This hollow shaft drives a drone's lower rotor, and a 1.99 mm shaft turns the other way inside it. Heights are from the lower face of the lower mast bearing.

Two bearings of 4 mm bore hold it at 0 to 2.5 and 4.7 to 7.2 mm. Below them sits a gear hub, 4 mm bore, with its M2 set screw at −4.4 mm. The rotor hub, also 4 mm bore, has its set screw at 34.1 mm, a quarter turn round. The shaft goes in from above, through the bearings.

A bronze bush in each end guides the inner shaft: 3.03 mm outside, 3 mm long, with a flange 3.9 mm across and 0.5 mm thick. The next pieces are at −11.4 mm below and 73.1 mm above; leave some end play. The upper rotor rides above this shaft, so it should stiffen the mast as far up as it can.

Torque is 48 mN m at 2,100 rpm, and 168 if the rotor jams. Make 5 a year.

To stiffen the mast, the tube runs almost the whole way up: 82.7 mm, ending 0.7 mm under the upper rotor's head. The bush flange takes 0.5 mm of that and end play 0.2 mm.

I start from drawn 304 tube, which saves a deep hole and doesn't rust. It is faced and reamed, then ground to 3.99 mm, to slide through the 4 mm bearings. The 2.2 mm bore stays clear of the inner shaft, which touches only the bushes.

Each end is reamed to 3 mm for its bush. Pressing that bush in swells the thin wall, so the last 3.5 mm are turned down to 3.9 mm, and the end still passes the bearings.

Two notches, 0.3 mm deep and 3 mm long, take the set screws, a quarter turn apart. They leave 0.6 mm of wall. Taken as a 3.39 mm tube, the section sees about 27 MPa if the rotor jams.

The model, in FreeCAD:

```python
"""Outer shaft. Its origin is the middle of its lower end, 10.3 mm under the lower face of the lower mast bearing.

LOWER_HUB_Z, HEAD_Z, UPPER_GEAR_Z, OUTER_Z and OUTER_TOP are heights above the floor, where that face lies at 101.9 mm.
"""

import FreeCAD as App
import Part
from FreeCAD import Vector

LOWER_HUB_Z = 136
HEAD_Z = 175
UPPER_GEAR_Z = 92
GEAR_SCREW_Z = 5.5
OUTER_D, OUTER_BORE, OUTER_Z = 3.99, 2.2, 91.6
OUTER_END_D, OUTER_END_L = 3.9, 3.5  # turned down where the bushes swell it, so that it still passes the bearings
FLAT_DEPTH, FLAT_L, END_CHAMFER = 0.3, 3, 0.2
BUSH_SEAT_D = 3
BUSH_SEAT_L = 4
BUSH_FLANGE_T = 0.5
END_PLAY = 0.2
OUTER_TOP = HEAD_Z - END_PLAY - BUSH_FLANGE_T  # the tube runs right up to the head, and stiffens the mast
LOWER_TURN = 90
OUTER_FLATS = [(UPPER_GEAR_Z + GEAR_SCREW_Z, 0), (LOWER_HUB_Z, LOWER_TURN - 180)]


def turned(profile):
    """The half section of a round piece, from (diameter, z) corners."""
    points = [Vector(d / 2, 0, z) for d, z in profile]
    return Part.Face(Part.makePolygon(points + points[:1]))


def bore(part, d, at, along, depth):
    """A hole of that depth in the piece being built."""
    return part.cut(Part.makeCylinder(d / 2, depth, Vector(*at), Vector(*along)))


OUTER_END = [(OUTER_END_D - END_CHAMFER, 0), (OUTER_END_D, END_CHAMFER / 2), (OUTER_END_D, OUTER_END_L), (OUTER_D, OUTER_END_L + END_CHAMFER)]


def shaft(end, inside, length, flats):
    """A ground shaft with notches for set screws."""
    d = end[-1][0]
    half = turned([(inside, 0), *end, *[(across, length - z) for across, z in end[::-1]], (inside, length)])
    part = half.revolve(Vector(0, 0, 0), Vector(0, 0, 1), 360)
    for z, turn in flats:
        notch = Part.makeBox(2 * d, d, FLAT_L, Vector(-d, d / 2 - FLAT_DEPTH, z - FLAT_L / 2))
        notch.rotate(Vector(0, 0, 0), Vector(0, 0, 1), turn)
        part = part.cut(notch)
    return part


part = shaft(OUTER_END, OUTER_BORE, OUTER_TOP - OUTER_Z, [(z - OUTER_Z, turn) for z, turn in OUTER_FLATS])
part = bore(part, BUSH_SEAT_D, (0, 0, 0), (0, 0, 1), BUSH_SEAT_L)
part = bore(part, BUSH_SEAT_D, (0, 0, OUTER_TOP - OUTER_Z), (0, 0, -1), BUSH_SEAT_L)

result = part
Part.show(result)
```
